- Purpose: hold a padded body belt to the metal back plate of a walking exoskeleton.
- Stack, from the plate's face: 3 mm back pad, 2 mm belt cloth. Both have a 12 mm hole at each fixing.
- Screw: M5 countersunk, ISO 10642, into the plate.
- Over the fixing lies the belt's 8 mm foam, unbroken, with the wearer's back against it. No hard point may be felt.
- Load: 500 N away from the plate at each fixing. Both hips together turn the plate with 220 Nm, and the upper and lower belts, 220 mm apart, resist with two fixings each.
- The cloth must not creep loose under the screw.
- 120 a year; sweat.

If the screw squeezed the cloth directly, its preload would fade as the cloth settled. So the washer has a spigot that stands on the plate and takes the screw's force, metal on metal. The spigot is 11.8 mm in diameter and 4.6 mm high, 0.4 mm less than the 5 mm stack. The cloth is always nipped by that amount, however hard the screw is turned.

The flange is 30 mm across. Between the 12 mm hole and its broken edge it bears on 566 mm², so 500 N presses the cloth with 0.88 MPa. At 1.5 mm thick it adds little under the foam. The countersink goes down through the flange into the spigot, and the screw's head ends flush. The flange's outer edges are broken by 0.3 mm.

It is turned from 6061-T6 rod: one simple profile with a 5.5 mm hole. Then it is anodised, against the sweat.

The model, in CadQuery:

```python
"""Belt washer."""

import cadquery as cq

CLEAR = {3: 3.4, 4: 4.5, 5: 5.5, 6: 6.6}
CLOTH = 2
CLOTH_HOLE = 12
CLOTH_SQUEEZE = 0.4
BELT_WASHER = (30, 1.5)
BACK_PAD_THICK = 3


def cloth_washer(size, cloth):
    """Its spigot takes the screw's force, so that the flange squeezes the cloth by a set amount."""
    (d, flange), spigot, under = size, CLOTH_HOLE - 0.2, cloth - CLOTH_SQUEEZE
    head = 2.24 * 5  # ISO 10642
    return (
        cq.Workplane("XY", origin=(0, 0, under))
        .circle(d / 2)
        .extrude(flange)
        .edges("%CIRCLE")
        .chamfer(0.3)
        .faces("<Z")
        .workplane()
        .circle(spigot / 2)
        .extrude(under)
        .faces(">Z")
        .workplane()
        .cskHole(CLEAR[5], head, 90)
    )


result = cloth_washer(BELT_WASHER, BACK_PAD_THICK + CLOTH)
```
